In a pool robot's debris basket, water leaves through a flat sloping plastic wall with eight windows, each 56 × 32 mm, in two rows of four. The windows together span 236 × 69 mm, with bars 4 and 5 mm wide between them, and the flat wall inside the basket is about 252 mm wide. A filter medium is needed on the inner face, where the flow presses it against the bars with up to 3 kPa when it is clogged. It must hold back sand and fine silt, be rinsed with a hose, and last in chlorinated water at 5 to 40 °C. 40,000 pieces are used a year.

Fine silt asks for depth filtration over a large area, which a felt gives and a moulded mesh does not. The panel is 1.5 mm thick and die cut from the roll, so it needs no sewn edge or frame of its own. The felt must be of polyester or polypropylene, as chlorine attacks wool.

At 246 × 79 mm it overlaps the group of windows by 5 mm at each side. Where it is drawn in the basket, it overlaps them by 6.5 mm above but only 3.5 mm below, because the windows are drawn 1 mm outside the sloping wall and cut level, not square to it, and so meet its inner face 1.5 mm further down the slope. Glued 1.5 mm further down the slope, it has 5 mm all round. That margin, together with the bars, is the area for the glue, and it still clears the side walls by about 3 mm. The corners have a 2 mm radius.

No frame is needed on the inner side, because the flow pushes the felt onto its backing. A clogged window carries 3 kPa × 56 × 32 mm = 5.4 N, spread along its four edges. A hose from outside pushes the felt the other way, and then the glue alone holds it, so the glue must be waterproof and run along every bar and the whole margin. The plain rectangle has no handed side and nests on the roll with little waste. How fine a silt it holds must be tested.

The part in build123d (millimetres):

```python
"""Outer filter."""

import math
from build123d import *

FILTER = 1.5
SUBTRACT = Mode.SUBTRACT


def face_on(plane, edges):
    face = Face(Wire(edges))
    return plane * (face if face.normal_at().Z > 0 else -face)


def sketch(plane, points):
    """A face through corners (u, v) or (u, v, radius)."""
    corners, edges, ends = [Vector(*p[:2]) for p in points], [], []
    for k, p in enumerate(corners):
        radius = points[k][2] if len(points[k]) > 2 else 0
        back, on = (corners[k - 1] - p).normalized(), (corners[(k + 1) % len(corners)] - p).normalized()
        half = math.radians(back.get_angle(on)) / 2
        ends.append((p + back * radius / math.tan(half), p + (back + on).normalized() * radius * (1 / math.sin(half) - 1),
                     p + on * radius / math.tan(half)) if radius else (p, None, p))
    for (a, middle, b), following in zip(ends, ends[1:] + ends[:1]):
        if middle is not None:
            edges.append(Edge.make_three_point_arc(a, middle, b))
        if (following[0] - b).length > 1e-6:
            edges.append(Edge.make_line(b, following[0]))
    return face_on(plane, edges)


def rect(u0, u1, v0, v1, r=0):
    (u0, u1), (v0, v1) = sorted((u0, u1)), sorted((v0, v1))
    return [(u0, v0, r), (u1, v0, r), (u1, v1, r), (u0, v1, r)]


SLOPE_FILTER = rect(-123, 123, 7, 86, 2)
outline = SLOPE_FILTER
thickness = FILTER
holes = ()
windows = ()

with BuildPart() as piece:
    extrude(sketch(Plane.XY, outline), thickness)
    for x, y, d in holes:
        with Locations((x, y)):
            Hole(d / 2)
    for window in windows:
        extrude(sketch(Plane.XY, window), thickness, mode=SUBTRACT)

result = piece.part
```
